Painted steel bolted to a painted van door would chafe through to bare metal. This part separates the two.

Sizes are from the rear bolt's centre, x along the bracket, z from its centreline.

- Bracket web: x = -46.5 to 91 mm, 45 mm high, with 7.2 mm outside radii along both long edges.
- Three 14 mm steel pilots stand 1.5 mm proud of the web and touch the door: (0, -7.5), (35.5, 7.5), (71, -7.5).
- Two pegs with 8 mm rims, 1.2 mm high: (0, 10), (71, 10). One plain 6.5 mm dowel: (19, -1.5).
- The door's flat land runs from x = -55 to 105 mm and is 60 mm high.
- Must stay on the bracket by itself in transport; afterwards the door traps it.
- Water, road salt, -30 to +80 °C.
- 50,000 a year.

The pilots set the thickness: at 1.5 mm the pad fills the gap to the door without carrying the bolts' preload. I mould it in PA6-GF30.

It runs from x = -45.5 to 94 mm. Along both long edges it curls round the bracket's corners. The lips reach 4.5 mm back from the web's face, while the bend is 7.2 mm deep, so they stop before they turn parallel to the flanges. The mould can then open in a straight pull without an undercut.

The holes are 14.4 mm over the pilots and 8.6 mm over the peg rims, both loose. Only the dowel holds the pad. Its hole is 0.07 mm smaller than the 6.5 mm dowel, and two crossed slots, 9 x 1.2 mm, notch its edge so that it can spread and grip without splitting. One tight point also leaves the other holes free to take up differences in length between plastic and steel.

The model, in FreeCAD:

```python
"""Pad. Here x starts at the bracket's hinge axis, so the rear bolt is at x = 65.5; the door lies towards -y."""

import FreeCAD as App
import Part
from FreeCAD import Vector

SHEET, BEND_R = 4, 3.2
HALF_H = 22.5
FACE_Y = -10.5  # the web's outer face
BOLT_X, BOLT_STEP, BOLT_Z = 65.5, 35.5, 7.5
PEG_Z, DOWEL_AT = 10, (84.5, -1.5)
BOLTS = [(BOLT_X + i * BOLT_STEP, side * BOLT_Z) for i, side in enumerate((-1, 1, -1))]
PEGS = [(x, PEG_Z) for x, z in BOLTS if z < 0]
PAD_T, PAD_DEPTH, PAD_X0, PAD_X1, PAD_CORNER = 1.5, 6, 20, 159.5, 2
PAD_BOLT_D, PAD_PEG_D = 14.4, 8.6
PAD_GRIP = 0.07  # by which the notched hole is smaller than the dowel
NOTCH_W, NOTCH_L, NOTCH_ANGLE = 1.2, 9, 30
LIP_Y = FACE_Y - PAD_T + PAD_DEPTH
PEG_D = 6.5

OUT = Vector(0, -1, 0)


def channel(grow):
    """The block inside the bracket's outer face, grown by an offset."""
    size = 2 * (HALF_H + grow)
    block = Part.makeBox(PAD_X1 - PAD_X0, size, size, Vector(PAD_X0, FACE_Y - grow, -size / 2))
    edges = [e for e in block.Edges if e.BoundBox.XLength > 1]
    return block.makeFillet(BEND_R + SHEET + grow, edges)


def hole(x, z, diameter):
    """A cylinder through the web."""
    return Part.makeCylinder(diameter / 2, PAD_T, Vector(x, FACE_Y, z), OUT)


def slot(x, z, length, width):
    """A round-ended slot through the web, lengthwise along x."""
    r = width / 2
    c = length / 2 - r

    def at(dx, dz):
        return Vector(x + dx, FACE_Y, z + dz)

    outline = [
        Part.LineSegment(at(-c, -r), at(c, -r)),
        Part.Arc(at(c, -r), at(c + r, 0), at(c, r)),
        Part.LineSegment(at(c, r), at(-c, r)),
        Part.Arc(at(-c, r), at(-c - r, 0), at(-c, -r)),
    ]
    wire = Part.Wire([curve.toShape() for curve in outline])
    return Part.Face(wire).extrude(OUT * PAD_T)


# the lips' corners at the free end
envelope = Part.makeBox(
    PAD_X1 - PAD_X0,
    PAD_DEPTH,
    2 * (HALF_H + PAD_T),
    Vector(PAD_X0, FACE_Y - PAD_T, -(HALF_H + PAD_T)),
)
corners = [
    e
    for e in envelope.Edges
    if e.CenterOfMass.x > PAD_X1 - 0.01 and e.CenterOfMass.y > LIP_Y - 0.01
]
envelope = envelope.makeFillet(PAD_CORNER, corners)

pad = channel(PAD_T).cut(channel(0)).common(envelope)

for x, z in BOLTS:
    pad = pad.cut(hole(x, z, PAD_BOLT_D))
for x, z in PEGS:
    pad = pad.cut(hole(x, z, PAD_PEG_D))

# a tight, notched hole grips the dowel
dowel_x, dowel_z = DOWEL_AT
centre = Vector(dowel_x, FACE_Y, dowel_z)
notch = slot(dowel_x, dowel_z, NOTCH_L, NOTCH_W)
grip = hole(dowel_x, dowel_z, PEG_D - PAD_GRIP).fuse(notch).fuse(notch.rotated(centre, OUT, 90))
pad = pad.cut(grip.rotated(centre, OUT, NOTCH_ANGLE))

result = pad.removeSplitter()
Part.show(result)
```
